- Spacer behind a distance sensor in the end wall of a robot's cover.
- Datum: the wall's inner face, on the sensor's axis.
- The sensor's M30 stem sticks through the wall and leaves 23 mm inside at the tighter of two places.
- Its plastic nut is 36 across flats, 41.6 across corners and 6 thick.
- A ledge runs along the wall: underside 19 above the axis, reaching 12 inward. The nut can't turn beneath it, so it must tighten further in.
- Load: only the nut's clamping force, on a plastic wall.
- Dry side of the cover, light vibration.
- 120 a year.

The nut's corners reach 20.8 mm from the axis and the ledge is only 19 above it, so the nut has to sit more than 12 mm from the wall. A 14 mm sleeve puts it 2 mm past the ledge. Sleeve and nut together take 20 of the 23 mm of stem.

Outside, 36 mm matches the nut's flats and passes under the ledge with 1 mm to spare. The 30.5 mm bore slips over the thread. That leaves a wall of 2.75 mm and a ring of about 290 mm² to spread the clamping force on the cover.

It is a plain ring without fits, so printed PA12 straight from the powder will do. It needs no tool and no finishing, and it can be printed in the gaps of other jobs.

The part in build123d (millimetres):

```python
"""Ranger sleeve."""

from build123d import *

UP = (Align.CENTER, Align.CENTER, Align.MIN)
RANGER_CONE = {-1: (59, 54, 12, 30.5), 1: (66, 54, 22, 30.5)}  # foot, top, height, hole
RANGER_SLEEVE = (36, 14)  # brings a ranger's nut out from under the ledge


def rod(d, z0, z1, mode=Mode.ADD):
    with Locations((0, 0, z0)):
        Cylinder(d / 2, z1 - z0, align=UP, mode=mode)


with BuildPart() as part:
    rod(RANGER_SLEEVE[0], 0, RANGER_SLEEVE[1])
    Hole(RANGER_CONE[1][3] / 2)

result = part.part
```
